Each half of a survey drone's tailplane is a hollow shell made of two skins that meet on the chord plane. This is the skin with the fixing screw. The left half has it on top. The right half is the same assembly turned over.

Datum: the root face and the elevator's hinge line.
- Root: leading edge 208 mm ahead of the hinge line, 29 mm thick over both skins, to match a fairing.
- Leading edge swept 8.5 degrees; span from the root at most 410 mm.
- The elevator's nose has an 8 mm radius about the hinge line and swings 25 degrees each way.
- Ribs at 0, 190 and 312 mm from the root; between them the skin is held only along its front and rear edges.
- One 2.2 mm screw, 14 mm out and 40 mm ahead of the hinge line.
- Air load about 15 N per half. 200 skins a year.

Because one assembly has to serve both sides, the section is symmetric about the chord plane. That plane is also the widest part of the skin, so the shape opens towards it everywhere and comes off a mould without undercuts. Vacuum forming suits that, and 200 a year justify a simple mould.

The sheet is ABS with a finished wall of 0.9 mm. Between ribs up to 190 mm apart, only its front and rear edges are held, though the load is only 15 N.

The skin is 372 mm long and ends in a rounded tip. At the rear it stops 5 mm ahead of the hinge line. The elevator's nose starts 8 mm ahead of it, so the skin overlaps the nose by 3 mm and shrouds the gap while the surface turns freely beneath.

A single 2.5 mm hole near the root takes the screw. The skin's edge stays 0.09 mm short of the chord plane, half the glue line between the two skins.

CAD program (FreeCAD, mm):

```python
"""Tail skin A, as it stands on the left half. x runs out from the aircraft's centre plane, y aft from its nose, z up from the chord plane.
The root face is at x = 46 and the elevator's hinge line at y = 1686."""

import FreeCAD as App
import Part
from FreeCAD import Vector
from math import hypot, radians, sin, sqrt, tan

SKIN_WALL = 0.7
TAIL_WALL = 0.9
SPLIT = 0.09
TE_HALF = 1.2
SURFACE_CHORD = 78
SURFACE_NOSE = 8
SHROUD = 5
TAIL_ROOT = 46
TAIL_TIP = 418
TAIL_LE = 1478
TAIL_SWEEP = 8.5
ELEVATOR_Y = 1686
TAIL_TIP_ROUND, TAIL_TIP_RAKE = 56, 75
TAIL_SCREW = (60, 1646)
CLEAR_22 = 2.5


def steps(a, b, count):
    return [a + (b - a) * k / count for k in range(count + 1)]


def beside(curve, k, inset):
    """The point of a plane curve at k, moved to its right."""
    (u, v), (u0, v0), (u1, v1) = curve(k), curve(k - 1e-4), curve(k + 1e-4)
    run = hypot(u1 - u0, v1 - v0)
    return u + inset * (v1 - v0) / run, v - inset * (u1 - u0) / run


def solve(f, a, b):
    rising = f(a) < 0
    for _ in range(30):
        a, b = ((a + b) / 2, b) if (f((a + b) / 2) < 0) == rising else (a, (a + b) / 2)
    return a


def through(points):
    curve = Part.BSplineCurve()
    curve.interpolate(Points=points, Parameters=[float(k) for k in range(len(points))])
    return curve.toShape()


def peg(point, normal, d, start, end):
    """A cylinder on a plane's normal."""
    return Part.makeCylinder(d / 2, end - start, point + normal * start, normal)


def foil_height(k, half):
    """NACA four-digit thickness at k squared of the chord, with a blunt trailing edge."""
    return 10 * half * (0.2969 * k - 0.126 * k ** 2 - 0.3516 * k ** 4 + 0.2843 * k ** 6 - 0.1036 * k ** 8) + (TE_HALF - SKIN_WALL) * k * k


def foil_point(foil, k, inset):
    """(y, height) on a section (leading edge, chord, half thickness)."""
    lead, chord, half = foil
    return beside(lambda k: (lead + SKIN_WALL + (chord - 2 * SKIN_WALL) * k * k, foil_height(k, half - SKIN_WALL)), k, inset - SKIN_WALL)


def foil_k(foil, y, inset):
    return solve(lambda k: foil_point(foil, k, inset)[0] - y, 0, 1.1)


def foil_at(foil, y, inset=0.0):
    return foil_point(foil, foil_k(foil, y, inset), inset)[1]


def foil_wire(foil, inset, place, end):
    """Half a section, reaching a little under its chord plane. place turns (y, height) into a point; end cuts it short."""
    last = foil_k(foil, end, inset)
    flat = [foil_point(foil, last * k * (0.6 + 0.4 * k), inset) for k in steps(0, 1, 16)]
    under = -3 - inset / 4
    rest = Part.makePolygon([place(*p) for p in (flat[-1], (flat[-1][0], under), (flat[0][0], under), flat[0])])
    return Part.Wire([through([place(*p) for p in flat])] + rest.Edges)


def rounding(s, tip, length):
    """1 inboard of a tip, falling on a quarter ellipse towards it."""
    return sqrt(1 - (max(s - tip + length, 0) / length * 0.985) ** 2)


def hinged_foil(lead, hinge, f):
    """A tail section whose half thickness at the hinge line, taken SKIN_WALL under its outside, is the radius of the control surface's nose; f below 1 thins it towards the tip."""
    chord = hinge + SURFACE_CHORD - lead
    k = sqrt((hinge - lead) / chord)
    return lead, chord, SKIN_WALL + sqrt(f) * (SURFACE_NOSE - foil_height(k, 0)) / (foil_height(k, 1) - foil_height(k, 0))


def tail_foil(x):
    f = rounding(x, TAIL_TIP, TAIL_TIP_ROUND)
    return hinged_foil(TAIL_LE + (x - TAIL_ROOT) * tan(radians(TAIL_SWEEP)) + TAIL_TIP_RAKE * (1 - f), ELEVATOR_Y, f)


def blade(foil, root, tip, length, inset, end):
    """One side of a wing, tailplane or fin: straight from the root, then a rounded tip."""
    def wire(s):
        at = s - inset * max(s - tip + length, 0) / length
        return foil_wire(foil(s), inset, lambda y, h: Vector(at, y, h), end)

    def loft(stations):
        return Part.makeLoft([wire(s) for s in stations], True, False, False, 8)

    rounded = [tip - length + length * sin(a) / sin(1.3) for a in steps(0, 1.3, 8)]
    return loft(steps(root, tip - length, 4)).fuse(loft(rounded))


def tail_form(inset, past=0):
    side = blade(tail_foil, TAIL_ROOT - past, TAIL_TIP, TAIL_TIP_ROUND, inset, ELEVATOR_Y - SHROUD + past)
    return side.common(Part.makeBox(500, 300, 100, Vector(0, 1450, SPLIT)))


def on_tail(x, y):
    foil = tail_foil(x)
    normal = Vector(0, foil_at(foil, y - 0.5) - foil_at(foil, y + 0.5), 1)
    return Vector(x, y, foil_at(foil, y)), normal.normalize()


skin = tail_form(0).cut(tail_form(TAIL_WALL, 5))
skin = skin.cut(peg(*on_tail(*TAIL_SCREW), CLEAR_22, -3, 1))

result = skin
Part.show(result)
```
